This link joins the shoulder (J2) and elbow (J3) of a small robot; the axes are parallel and 160 mm apart. Datum: its front plane.

- J2 output: meets a face 34 mm behind the front plane, from the back. 90 mm across, 60 mm pilot, twelve M3 threads on a 74 mm circle, 4 mm dowel at radius 37.5. Peak torque 113 N m.
- J3 actuator: seats on the front plane and reaches back through the link. 74 mm body, six M4 threads on an 83 mm circle; its cap ends 46 mm behind the plane, its plugs 57 mm.
- The fixed shoulder, a disc of 53 mm radius about J2, begins 78 mm behind the plane. The elbow turns 1 mm in front of the plane, out to 70 mm from J3; the rest of the forearm passes 8 mm in front.
- A 20 mm cable bundle goes from the centre of J2 to the back of J3. Separate covers close the link.
- The bundle is tied to a plate on two M4 screws, 44 mm apart and 46 mm from J2 toward J3. An earth lug takes an M4 screw 41.5 mm from J3, toward J2.
- Side load: 250 N, 347 mm beyond J3, and reversing loads at every move.
- 400 a year.

Two joints enter from opposite sides, so the link is a tray with pockets both ways. That shape suits sand casting in A356-T6, with the seats milled afterwards.

At J2 the link is 77 mm deep, 1 mm short of the shoulder, and swallows the actuator's output end. Twelve M3 screws at 4.4 kN and a friction of 0.15 carry 12 × 4,400 × 0.15 × 0.037 = 293 N m, well over the peak. They bear on 7 mm of metal, and the M4 screws at J3 on 8 mm.

The side push puts 250 × 0.347 = 87 N m on the ring round J3. If the tall side walls stopped square on that ring, the moment would gather in a sharp corner and could crack it in time. So each wall runs out onto the ring in a gusset 20 mm high and 28 mm long, with 10 mm radii.

The end round J2 has a radius of 53.5 mm, and so has the half of the J3 ring that faces J2. The half beyond J3 has 50.5 mm, which leaves 3 mm for the skirt of the back cover. The waist narrows to 97 mm. The cables pass from front to back where the pockets overlap.

CAD program (build123d, mm):

```python
"""Upper arm. Origin on J2, z toward J3, y to the back; the front plane is y = 62."""

import math
from functools import cache
from typing import NamedTuple
from build123d import *

UPPER_ARM = 160
STOCK, DRAFT, POCKET_DRAFT, CAST_FILLET, BOSS_BLEND = 2, 1.2, 2, 3, 4.5  # sand castings
SKIN = 2
SEAM = 0.4
LEAD = 0.5
PITCH = {2: 0.4, 2.5: 0.45, 3: 0.5, 4: 0.7, 5: 0.8}
CLEAR = {2.5: 2.9, 3: 3.4, 4: 4.5}
DRILL_POINT, SINK_D = 140, 6.72  # ISO 10642 M3 head


class Unit(NamedTuple):
    """A hollow actuator. z runs from the reducer's output face to the encoder."""
    output_d: float
    output_len: float
    output_pcd: float
    output_screws: int
    cover: float  # thickness of the output cover
    spigot_d: float
    ring_d: float
    ring_pcd: float
    ring_screws: int
    face: float  # the circular spline's face
    cam_d: float
    shaft_d: float
    shoulder_d: float
    bearing_d: float
    bearing_w: float
    seal_d: float
    stator_d: float
    stator_len: float
    rotor_d: float
    body_d: float
    flange_d: float
    mount_pcd: float
    mount_screw: int
    brake_pcd: float

    split = property(lambda u: u.front - HOUSING_PILOT)  # motor flange to housing
    seat = property(lambda u: u.face + 15)  # the face that lies on the link
    front = property(lambda u: u.face + 8.5)  # inner side of the front bearing
    stator = property(lambda u: u.front + RETAINER_T + 1.5)
    rear = property(lambda u: u.stator + u.stator_len + 1.5)  # inner side of the rear bearing
    back = property(lambda u: u.rear + u.bearing_w + 2)
    shaft_end = property(lambda u: u.back + BRAKE_HUB_LEN + CODE_RING_LEN)
    end = property(lambda u: u.shaft_end + CODE_GAP + PCB)  # back of the encoder board
    cap = property(lambda u: u.end + BUSH_FLANGE + CAP_T)  # back of the encoder cap
    seal = property(lambda u: u.cover + 1.5)
    cam_screw = property(lambda u: u.face - 10.5)
    key = property(lambda u: u.shaft_end - KEY_LEN)  # from here to its end the shaft has a flat for brake hub and code ring
    hub_d = property(lambda u: u.shaft_d + 8)
    brake_d = property(lambda u: u.body_d - 6)
    brake_pilot = property(lambda u: u.bearing_d + 3)
    sleeve_d = property(lambda u: u.shaft_d - 2 * (SHAFT_WALL + SLEEVE_GAP))
    way = property(lambda u: u.sleeve_d - 2 * SLEEVE_WALL)  # the harness runs in this bore
    bush_d = property(lambda u: u.shaft_d + 1)
    sleeve_pcd = property(lambda u: u.shaft_d + 4)
    dowel_r = property(lambda u: (u.spigot_d + u.output_d) / 4)
    output_bolts = property(lambda u: circle_of(u.output_pcd, u.output_screws, 90 + 180 / u.output_screws))
    earth_r = property(lambda u: u.mount_pcd / 2)
    ring_bolts = property(lambda u: circle_of(u.ring_pcd, u.ring_screws))
    mount_bolts = property(lambda u: circle_of(u.mount_pcd, 6))
    housing_bolts = property(lambda u: circle_of(u.mount_pcd, 2, 90))
    retainer_bolts = property(lambda u: circle_of(u.bearing_d + 8, 3, 180 / u.ring_screws))
    brake_bolts = property(lambda u: circle_of(u.brake_pcd, 4, 45))
    sleeve_bolts = property(lambda u: circle_of(u.sleeve_pcd, 2))


LARGE = Unit(output_d=90, output_len=21.5, output_pcd=74, output_screws=12, cover=5, spigot_d=60, ring_d=70, ring_pcd=62, ring_screws=12,
             face=29, cam_d=50, shaft_d=30, shoulder_d=33, bearing_d=42, bearing_w=7, seal_d=37, stator_d=68, stator_len=18,
             rotor_d=45, body_d=74, flange_d=90, mount_pcd=83, mount_screw=4, brake_pcd=59)
SPIGOT_LEN = 2.5
HOUSING_PILOT = 3.5
SHAFT_WALL = 1.5
KEY_LEN = 13
RETAINER_T = 2.5
BRAKE_HUB_LEN = 10
CODE_RING_LEN = 5.5
CODE_GAP = 0.8
PCB = 1.6
SLEEVE_WALL = 0.85
SLEEVE_GAP = 0.4
BUSH_FLANGE = 1
CAP_T = 1.5
BULKHEAD, DOWEL_D, DOWEL_LEN = 8, 4, 8
OUTPUT_GRIP, OUTPUT_SPOT = 7, 7.5  # J1 to J3: the wall under an output screw, and its spot face
SPOT_D, LUG_SEAT = 9.6, 7.4  # spot face for an M4 head or an earth lug; wall under the lug
FOOT_Y = 140
POCKET_R = 47.5
CABLE_WAY = 46
TIE_PITCH = 44
J2_OUT = FOOT_Y - LARGE.seat
ARM_R, ARM_WAIST, ARM_BLEND, ARM_FRONT, ARM_BACK, ARM_WALL = 53.5, 48.5, 40, 62, 139, 7.5
ARM_LID_Y = 120
ARM_LID_Z = 57
ARM_EDGE = 3
ARM_PANEL_INSET, ARM_PANEL_TOP, ARM_PANEL_T = 5, 100, 2.5
ARM_PANEL_SCREWS = [(-43.5, 3), (43.5, 3), (0, -43.5), (-36, 80), (36, 80)]
ARM_CAP_SCREWS = [(s * x, z) for x, z in ((36, 80), (38, 122)) for s in (-1, 1)]
ARM_TIE_Z = 46
ARM_MOTOR_ROOM = 48.2
ARM_MOTOR_ROOM_Z = (UPPER_ARM - 29, UPPER_ARM + 22)
GUSSET_H, GUSSET_LEN, GUSSET_BLEND = 20, 28, 10  # under the cap, each side wall runs out onto the J3 ring
Y = Vector(0, 1, 0)
Z = Vector(0, 0, 1)


def at_x(x):
    """Sketch plane with coordinates (y, z); its normal is +x."""
    return Plane.YZ.offset(x)


def at_y(y):
    """Sketch plane with coordinates (x, z); its normal is -y."""
    return Plane.XZ.offset(-y)


def polar(r, angle):
    return r * math.cos(math.radians(angle)), r * math.sin(math.radians(angle))


def circle_of(pcd, count, first=0):
    return [polar(pcd / 2, first + 360 * k / count) for k in range(count)]


def lean(height, angle=DRAFT):
    return height * math.tan(math.radians(angle))


def outline(corners):
    """A polygon; a corner's third number is its radius."""
    points = [c[:2] for c in corners]
    if sum(a[0] * b[1] - a[1] * b[0] for a, b in zip(points, points[1:] + points[:1])) < 0:
        points.reverse()
    with BuildSketch() as sketch:
        Polygon(*points, align=None)
        for x, y, radius in (c for c in corners if len(c) == 3):
            fillet(sketch.vertices().sort_by_distance((x, y, 0))[0], radius)
    return sketch.sketch


def window(x0, x1, y0, y1, radius=0):
    return outline([(x, y, radius) if radius else (x, y) for x, y in ((x0, y0), (x1, y0), (x1, y1), (x0, y1))])


def discs(d, *centres):
    with BuildSketch() as sketch, Locations(*(centres or [(0, 0)])):
        Circle(d / 2)
    return sketch.sketch


def prism(sketch, plane, start, end):
    """The sketch, drawn out between two coordinates of at_x or at_y."""
    way = plane(end).origin - plane(start).origin
    with BuildPart() as body:
        extrude(plane(start) * sketch, way.length, dir=way.normalized())
    return body.part


def drafted(sketch, plane, parting, *ends, angle=DRAFT):
    """The sketch at a parting, narrowing from there to each end."""
    with BuildPart() as body:
        for end in ends:
            height = (plane(end).origin - plane(parting).origin).dot(plane(0).z_dir)
            half = extrude(sketch, abs(height), dir=Z, taper=angle, mode=Mode.PRIVATE)
            add(plane(parting) * (half if height > 0 else half.mirror(Plane.XY)))
    return body.part


def turned(profile):
    """A solid of revolution about z from (diameter, z) pairs."""
    with BuildPart() as body:
        revolve(Plane.XZ * outline([(p[0] / 2, *p[1:]) for p in profile]), Axis.Z)
    return body.part


def rounded(body, axis, end, radius):
    """The body with the edges of its first (0) or last (-1) face along the axis rounded."""
    return body.fillet(radius, body.edges().group_by(axis)[end])


class Drilling(NamedTuple):
    kind: str  # drill, tap, ream, spot (flat bottom) or sink (countersunk)
    at: tuple
    into: Vector
    d: float
    depth: float
    blind: bool = False

    core = property(lambda h: {"tap": h.d - PITCH.get(h.d, 0), "ream": round(h.d - 0.2, 1)}.get(h.kind, h.d))
    core_depth = property(lambda h: h.depth + {"tap": 3 * PITCH.get(h.d, 0), "ream": 1}.get(h.kind, 0))


def drill(holes):
    """Cuts a table of holes out of the part that is being built."""
    tools = []
    for h in holes:
        profile = [(0, 0), (SINK_D, 0), (h.d, (SINK_D - h.d) / 2)] if h.kind == "sink" else [(0, 0), (h.d, 0)]
        profile.append((h.d, h.depth))
        if h.blind:
            profile += [(h.core, h.depth), (h.core, h.core_depth), (0, h.core_depth + lean(h.core / 2, 90 - DRILL_POINT / 2))]
        else:
            profile.append((0, h.depth))
        tools.append(Plane(h.at, z_dir=h.into) * turned(profile))
    add(tools, mode=Mode.SUBTRACT)


def bore(at, into, d, depth):
    """Cuts an H7 seat with its lead-in out of the part that is being built."""
    add(Plane(at, z_dir=into) * turned([(0, 0), (d + 2 * LEAD, 0), (d, LEAD), (d, depth), (0, depth)]), mode=Mode.SUBTRACT)


def cut(*bodies):
    add(list(bodies), mode=Mode.SUBTRACT)


def keep(body):
    add(body, mode=Mode.INTERSECT)


ARM_PARTING = ARM_FRONT - STOCK


def arm_outline(inset, z0=-100, z1=300, corner=0, bosses=()):
    """Two round ends and a waist; cut square at z0 and z1, and round the screw bosses."""
    with BuildSketch() as sketch:
        add([discs(2 * (ARM_R - inset), (0, 0), (0, UPPER_ARM)), window(inset - ARM_WAIST, ARM_WAIST - inset, 0, UPPER_ARM)])
        fillet([v for v in sketch.vertices() if 1 < v.Y < UPPER_ARM - 1], ARM_BLEND + inset)
        add(window(-100, 100, z0, z1), mode=Mode.INTERSECT)
        if corner:
            fillet([v for v in sketch.vertices() if min(abs(v.Y - z0), abs(v.Y - z1)) < 0.01], corner)
        for x, z in bosses:
            out = math.degrees(math.atan2(0, x)) if x else -90
            with Locations(Location((x, z), out) * Pos(15, 0)):
                SlotCenterToCenter(30, 7, mode=Mode.SUBTRACT)
        for grow in (-BOSS_BLEND, BOSS_BLEND) if bosses else ():
            offset(amount=grow)
    return sketch.sketch


@cache
def upper_arm_outside():
    """As cast, with the two pockets that open to the back."""
    top = ARM_BACK + STOCK
    with BuildPart() as arm:
        add(drafted(arm_outline(0, z1=UPPER_ARM), at_y, ARM_PARTING, top))
        cut(prism(outline([(ARM_LID_Y + STOCK, ARM_LID_Z + STOCK + 0.5, CAST_FILLET), (top, ARM_LID_Z + STOCK), (top, 300), (ARM_LID_Y + STOCK, 300)]), at_x, -60, 60))
        floor = ARM_FRONT + BULKHEAD + 1
        crest = floor + GUSSET_H
        ramp = [(top, UPPER_ARM - lean(top - ARM_PARTING)), (crest, UPPER_ARM - lean(crest - ARM_PARTING), GUSSET_BLEND),
                (floor, UPPER_ARM + GUSSET_LEN, GUSSET_BLEND), (floor, 300), (top, 300)]
        with BuildPart():  # the J3 ring with its two gussets
            add(drafted(discs(2 * (ARM_R - SKIN - 1), (0, UPPER_ARM)), at_y, ARM_PARTING, ARM_LID_Y))
            cut(prism(outline(ramp), at_x, -60, 60))
        with BuildSketch(mode=Mode.PRIVATE) as duct:
            add(arm_outline(ARM_WALL, ARM_LID_Z + 6, corner=8, bosses=ARM_CAP_SCREWS))
            add(window(-ARM_MOTOR_ROOM, ARM_MOTOR_ROOM, *ARM_MOTOR_ROOM_Z, 24))
        cut(rounded(drafted(duct.sketch, at_y, ARM_LID_Y + STOCK, floor, angle=POCKET_DRAFT), Axis.Y, 0, 2))
        cut(rounded(drafted(discs(2 * POCKET_R), at_y, top, J2_OUT + STOCK, angle=POCKET_DRAFT), Axis.Y, 0, CAST_FILLET))
        cut(drafted(discs(LARGE.body_d - 2 * STOCK, (0, UPPER_ARM)), at_y, floor, ARM_PARTING, angle=POCKET_DRAFT))
    return arm.part


@cache
def upper_arm_core():
    """The cable room behind the front panel, with its print."""
    room = arm_outline(ARM_PANEL_INSET + 4, z1=ARM_PANEL_TOP - 4, corner=8, bosses=ARM_PANEL_SCREWS)
    with BuildPart() as core:
        add(rounded(drafted(room, at_y, ARM_PARTING, J2_OUT - BULKHEAD - 1, ARM_PARTING - 20), Axis.Y, -1, 2))
        add(drafted(discs(CABLE_WAY), at_y, J2_OUT - BULKHEAD - 2, J2_OUT + STOCK))
    return core.part


def arm_panel_outline(gap):
    return arm_outline(ARM_PANEL_INSET - gap, z1=ARM_PANEL_TOP + gap, corner=12 + gap)


def upper_arm_holes():
    bolts = LARGE.output_bolts
    mounts = [(x, z + UPPER_ARM) for x, z in LARGE.mount_bolts]
    return [*(Drilling("spot", (x, ARM_FRONT, z), Y, OUTPUT_SPOT, J2_OUT - OUTPUT_GRIP - ARM_FRONT) for x, z in bolts),
            *(Drilling("drill", (x, J2_OUT - OUTPUT_GRIP, z), Y, CLEAR[3], OUTPUT_GRIP) for x, z in bolts),
            Drilling("ream", (0, J2_OUT, LARGE.dowel_r), -Y, DOWEL_D, DOWEL_LEN / 2 + 0.5, True),
            *(Drilling("spot", (x, ARM_FRONT + BULKHEAD + 4, z), -Y, SPOT_D, 4) for x, z in mounts),
            Drilling("spot", (0, ARM_FRONT + LUG_SEAT + 4, UPPER_ARM - LARGE.earth_r), -Y, SPOT_D, 4),
            Drilling("tap", (0, ARM_FRONT, UPPER_ARM - LARGE.earth_r), Y, 4, BULKHEAD),
            *(Drilling("drill", (x, ARM_FRONT, z), Y, CLEAR[4], BULKHEAD) for x, z in mounts),
            *(Drilling("spot", (s * TIE_PITCH / 2, J2_OUT - BULKHEAD - 2, ARM_TIE_Z), Y, 9, 2) for s in (-1, 1)),
            *(Drilling("tap", (s * TIE_PITCH / 2, J2_OUT - BULKHEAD, ARM_TIE_Z), Y, 4, 8, True) for s in (-1, 1)),
            *(Drilling("tap", (x, ARM_FRONT + ARM_PANEL_T, z), Y, 3, 7, True) for x, z in ARM_PANEL_SCREWS),
            *(Drilling("tap", (x, ARM_LID_Y, z), -Y, 3, 7.5, True) for x, z in ARM_CAP_SCREWS)]


@cache
def make_upper_arm():
    with BuildPart() as arm:
        add(upper_arm_outside())
        cut(upper_arm_core())
        keep(prism(outline([(ARM_FRONT, -60), (ARM_BACK, -60), (ARM_BACK, ARM_LID_Z), (ARM_LID_Y, ARM_LID_Z), (ARM_LID_Y, 300), (ARM_FRONT, 300)]), at_x, -60, 60))
        keep(rounded(prism(arm_outline(0), at_y, ARM_FRONT, ARM_BACK), Axis.Y, 0, ARM_EDGE))
        cut(prism(arm_panel_outline(2 * SEAM), at_y, ARM_FRONT, ARM_FRONT + ARM_PANEL_T))
        cut(prism(discs(LARGE.output_d + 2), at_y, J2_OUT, J2_OUT + 10))
        bore((0, J2_OUT, 0), -Y, LARGE.spigot_d, SPIGOT_LEN + 0.5)
        bore((0, ARM_FRONT, UPPER_ARM), Y, LARGE.body_d, BULKHEAD + 3)
        drill(upper_arm_holes())
    return arm.part


result = make_upper_arm()
```
